Insulating posts hold the live copper of an indoor 12 kV switch off its earthed frame. Heights count from the foot.
- The foot stands on a steel channel 68 mm wide and is held by one M12 bolt on the axis, from below.
- A copper bar, 40 mm wide, lies on top at 140 mm. An M10 screw on the axis and two M6 screws, 17 mm to either side along the bar, hold it.
- 75 kV impulse and 42 kV for a minute, with at least 120 mm of air to earth.
- A 50 kA peak pushes the poles apart, which are 210 mm from each other. The three posts of a pole stand 480 and 220 mm apart, so the middle one carries half of both spans, 0.35 m of conductor: 2·10⁻⁷ x 50,000² / 0.21 x 0.35 = 833 N sideways, at a height of 198 mm.
- Dry room.
- Nine in each switch, 18,000 a year.

The post must insulate and carry a side load, with threads at both ends. Epoxy, pressure-gelled in a split mould, does this in one piece: four brass inserts sit in the mould and the resin sets round them.

The height of 140 mm gives 20 mm more than the air asked for. Inside, the M12 insert is 32 mm deep and the M10 insert 24 mm, so 84 mm of solid resin parts them. Three sheds of 89 mm, with two of 70 mm between them, stretch the path over the surface to about 230 mm. All their edges are rounded.

The core is 56 mm across. Just above the foot, 833 N x 181 mm / 16,800 mm³ gives 9.0 MPa, which is low for epoxy. Foot and head widen to 70 mm. The head keeps that width for 23 mm, so that the M6 inserts, which lie off the axis, have 13 mm of resin outside them.

CAD program (build123d, mm):

```python
"""Post."""

from functools import cache
from math import radians, sin, tan
from build123d import *

POST_H, POST_D, CORE_D, SHED_D, SHED_PITCH, FIRST_SHED = 140, 70, 56, 89, 36, 25
INSERTS = {12: (22, 32), 10: (16, 24), 6: (10, 20)}  # thread: outside, length
INSERT_COVE, INSERT_FLOOR = 3, 5
SIDE_SCREW = 17  # from a post's axis to its M6 inserts
ORIGIN = (0, 0)


def outline(*corners):
    """A face through corners (u, v), or (u, v, radius) where they are rounded."""
    points, runs = [Vector(c[0], c[1]) for c in corners], []
    for k, (here, corner) in enumerate(zip(points, corners)):
        r = corner[2] if len(corner) > 2 else 0
        a, b = (points[k - 1] - here).normalized(), (points[(k + 1) % len(points)] - here).normalized()
        half = radians(a.get_angle(b)) / 2
        runs.append((here + a * (r / tan(half)), here + (a + b).normalized() * (r / sin(half) - r), here + b * (r / tan(half))) if r else (here,))
    with BuildSketch() as sketch:
        with BuildLine():
            for run, then in zip(runs, runs[1:] + runs[:1]):
                if len(run) == 3:
                    ThreePointArc(*run)
                if (then[0] - run[-1]).length > 1e-6:
                    Line(run[-1], then[0])
        make_face()
    return sketch.sketch


def turned(start, *steps, bore=0, lead=0.5, mouth=0):
    """The half section of a round piece along z: from start, each step is (diameter, up to) and may end in a radius. Both ends are chamfered by lead, the bore by mouth."""
    rim, z = [], start
    for d, to, *radius in steps:
        rim, z = rim + [(d / 2, z), (d / 2, to, *radius)], to
    if lead:
        first, last = rim[0][0], rim[-1][0]
        rim = [(first - lead, start), (first, start + lead), *rim[1:-1], (last, z - lead), (last - lead, z)]
    hole = ((bore / 2 + mouth, z), (bore / 2, z - mouth), (bore / 2, start + mouth), (bore / 2 + mouth, start)) if mouth else ((bore / 2, z), (bore / 2, start))
    return Plane.XZ * outline(*rim, *hole)


def drill(d, *places, plane=Plane.XY, depth=2000):
    """Holes square to a plane, reaching half of depth to each side of it."""
    with Locations(plane), Locations(*places):
        Cylinder(d / 2, depth, mode=Mode.SUBTRACT)


def bore(d, start, to, plane=Plane.XY):
    drill(d, ORIGIN, plane=plane.offset((start + to) / 2), depth=abs(to - start))


POST_INSERTS = [(12, Location()), *((d, Location((x, 0, POST_H), (180, 0, 0))) for d, x in ((10, 0), (6, -SIDE_SCREW), (6, SIDE_SCREW)))]


@cache
def make_post():
    end, core, shed = POST_D / 2, CORE_D / 2, SHED_D / 2
    rim = [ORIGIN, (end, 0, 1.5), (end, 14, 2), (core, 17, 2)]
    for k in range(3):
        z = FIRST_SHED + k * SHED_PITCH
        rim += [(core, z - 3, 2), (shed, z, 1.4), (shed, z + 3.5, 2), (core, z + 12, 3)]
        if k < 2:  # a small shed between the large ones
            rim += [(core, z + 18, 2), (end, z + 20, 1.2), (end, z + 23, 1.4), (core, z + 27, 2.5)]
    rim += [(core, POST_H - 25, 2), (end, POST_H - 23, 2), (end, POST_H, 2.5), (0, POST_H)]
    with BuildPart() as post:
        revolve(Plane.XZ * outline(*rim), Axis.Z)
        for d, place in POST_INSERTS:
            add(place * make_insert(d, tapped=False), mode=Mode.SUBTRACT)
    return post.part


@cache
def make_insert(d, tapped=True):
    """Its groove and a knurl, which isn't drawn, anchor it in the resin, and its round end eases the field"""
    outside, length = INSERTS[d]
    with BuildPart() as insert:
        revolve(turned(0, (outside, length, 2.5), lead=0), Axis.Z)
        with Locations((0, 0, length / 2)):
            Torus(outside / 2 - 0.8 + INSERT_COVE, INSERT_COVE, mode=Mode.SUBTRACT)
        if tapped:
            bore(d, 0, length - INSERT_FLOOR)
    return insert.part


result = make_post()
```
